- Job: hold the plain bearing bush at the far end of a hoist's rope drum, in the end plate of a welded steel frame.
- Datum: the plate's outer face, on the drum axis. The plate is 3.04 mm thick, with a round opening of 32.1 mm.
- The bush is 26.05 mm outside and is pressed in from the drum's side. Its 31 mm flange must find a firm face level with the plate's inner face. Its other end lies 10 mm outside the datum.
- Load: 4.3 kN radially from the rope, 5.4 kN under test; the shaft turns at 40 rpm.
- The bush must line up with a bearing in a gearbox that is screwed to the same frame.
- Workshop air, some splashing; the frame is painted.
- 30,000 a year.

The plate alone would give the bush 3 mm of seat, so the boss lengthens it to 13 mm. Under test the seat then sees 5,400 / (26 × 13) = 16 MPa, which mild steel S235 carries easily, and it welds well.

It is turned from hollow bar, as most of the middle is bore. A 32 mm spigot drops into the plate's opening with 0.1 mm of play and centres the boss for welding. The 37 mm collar rests on the outer face, takes the weld, and leaves a 5.5 mm wall round the press fit. The spigot ends level with the plate's inner face and backs the bush's flange.

Welding pulls the plate, so the 26 mm seat is finished in the welded frame, located from the gearbox's mounting faces. It is masked when the frame is coated. Both mouths get 0.7 mm chamfers in the same setting as the seat, to lead the bush in.

The boss is therefore bored to only 24 mm before it is welded in, for 1 mm of stock a side. A 26 mm bore would leave nothing to finish once welding has pulled it out of line. The chamfers on the 24 mm bore only break its edges, and go with the stock.

CAD program (FreeCAD, mm):

```python
"""Bush boss."""

import FreeCAD as App
import Part
from FreeCAD import Vector

LEAD_IN = 0.5
SHEET = 3.04
BOSS_D, BOSS_LENGTH, BOSS_SPIGOT_D = 37, 10, 32
BUSH_D = 26
BORE_STOCK = 1  # a side; the bush's seat and its chamfers are cut in the welded frame


def turned(*corners):
    """Revolves a half section of (radius, height) about the upright."""
    points = [Vector(radius, 0, height) for radius, height in corners]
    face = Part.Face(Part.makePolygon(points + points[:1]))
    return face.revolve(Vector(0, 0, 0), Vector(0, 0, 1), 360)


def shaft_end(radius, height, way, size=LEAD_IN):
    """The corners of a chamfer, in rising order; the round lies on from it that way. A negative size gives a bore's mouth."""
    return [(radius - size, height), (radius, height + way * abs(size))][::way]


def plain_bore(d, start, end):
    return [*shaft_end(d / 2, start, 1, -0.7), *shaft_end(d / 2, end, -1, -0.7)]


def bush_boss_section():
    """Outside and bore, each from the spigot's end; origin on the end plate's face."""
    spigot, collar = BOSS_SPIGOT_D / 2, BOSS_D / 2
    return [*shaft_end(spigot, -SHEET, 1), (spigot, 0), (collar, 0), (collar, BOSS_LENGTH)], plain_bore(BUSH_D - 2 * BORE_STOCK, -SHEET, BOSS_LENGTH)


outside, bore = bush_boss_section()
boss = turned(*outside, *bore[::-1])

# Round the collar's outer rim
rim = [
    e for e in boss.Edges
    if isinstance(e.Curve, Part.Circle)
    and abs(e.Curve.Radius - BOSS_D / 2) < 0.01
    and abs(e.Curve.Center.z - BOSS_LENGTH) < 0.01
]
boss = boss.makeFillet(3, rim)

result = boss
Part.show(result)
```
